A fixed divider separates the two air chambers of a small swivel drive. This seal surrounds the divider's plastic core and closes every gap between the chambers.

Datum: the drive's axis and the chamber's mid-plane, with x through the middle of the divider and z running rearward.
- Core: a curved bar from R5 to R8, z ±3.9, running about 65° to each side of x.
- Hub of the vane, turning 180° to and fro three times a second: Ø8. It is hard plastic to z ±3.9; from there the vane's own soft seal carries the same Ø8 on to the end walls.
- Bore: Ø18. Its front mouth widens to Ø18.8 over the last 1 mm, and the housing slides on over the seal from behind.
- End walls: z ±5.
- Air inlets: Ø0.3 in the bore, 20° to each side of x, to stay open.
- Pressure: up to 8 bar, from either side in turn; 0 to 60 °C; greased once.
- Friction must be low, since the drive has only 0.155 N m.
- Quantity: 5,000 a year.

Air comes from both sides, so the lip is symmetrical: one strip up to 0.7 mm wide, standing straight out from a frame. I mould it in TPU directly over the core. That closes the path between seal and core, and nobody has to fit a loose ring.

The lip is 0.2 mm oversize against hub, bore and walls. Over the 1.2 to 1.3 mm of rubber between core and wall that is a squeeze of 15 to 17%. Only this narrow strip touches. The 2.6 mm frame behind it stays 0.2 to 0.3 mm clear of every wall, which limits the friction, and its edge is well short of the air inlets.

The front outer corner is built out to fill the bore's flared mouth. The other corners are chamfered 0.3 mm so that hub and housing slide past without catching them.

The part in OpenSCAD (millimetres):

```openscad
// Divider seal. A frame round the core, whose lip bears on the hub, both end walls and the bore.

$fn = 96;

LEAD = 0.3;  // lead-in chamfers
DRAFT = 0.6;  // degrees, on mouldings
BORE = 18;
HUB_D = 8;
CHAMBER_W = 10;
FLARE = 0.4;  // the bore's mouth leads the lips in, and their front corners fill it
FLARE_L = 1;
CORE_W = 7.8;
SKIN_GAP = 0.3;  // the frame's distance from the walls
SQUEEZE = 0.2;
LIP_W = 0.7;
WING_IN = 5;
WING_OUT = 8;
FRAME_W = 2.6;

// A bar from x = 0, centred on y, that tapers from z = 0 to the height both ways
module drafted_bar(length, width, height) {
    inset = 2 * height * tan(DRAFT);
    translate([length / 2, 0, 0])
        hull()
            for (side = [0, 1])
                mirror([0, 0, side])
                    linear_extrude(height, scale = [(length - inset) / length, (width - inset) / width])
                        square([length, width], center = true);
}

// A lip on +x, from the radius inner to the bore. Its front corner fills the bore's flared mouth; the others are
// chamfered to lead it in, and still fill the chamber's.
module lip(inner) {
    outer = BORE / 2 + SQUEEZE;
    end = CHAMBER_W / 2 + SQUEEZE;
    intersection() {
        drafted_bar(BORE, LIP_W, CHAMBER_W);
        rotate([90, 0, 0])
            linear_extrude(2 * LIP_W, center = true)
                polygon([
                    [inner + LEAD, -end],
                    [outer + FLARE, -end],
                    [outer + FLARE, SQUEEZE - end],
                    [outer, SQUEEZE + FLARE_L - end],
                    [outer, end - LEAD],
                    [outer - LEAD, end],
                    [inner + LEAD, end],
                    [inner, end - LEAD],
                    [inner, LEAD - end]
                ]);
    }
}

// The core's wings, which the frame goes round
module core_wings() {
    h = CORE_W / 2;
    inset = h * tan(DRAFT);
    rotate_extrude()
        polygon([
            [WING_IN + inset, -h],
            [WING_OUT - inset, -h],
            [WING_OUT, 0],
            [WING_OUT - inset, h],
            [WING_IN + inset, h],
            [WING_IN, 0]
        ]);
}

difference() {
    union() {
        translate([HUB_D / 2 + SKIN_GAP, 0, 0])
            drafted_bar((BORE - HUB_D) / 2 - 2 * SKIN_GAP, FRAME_W, CHAMBER_W / 2 - SKIN_GAP);
        lip(HUB_D / 2 - SQUEEZE);
    }
    core_wings();
}
```
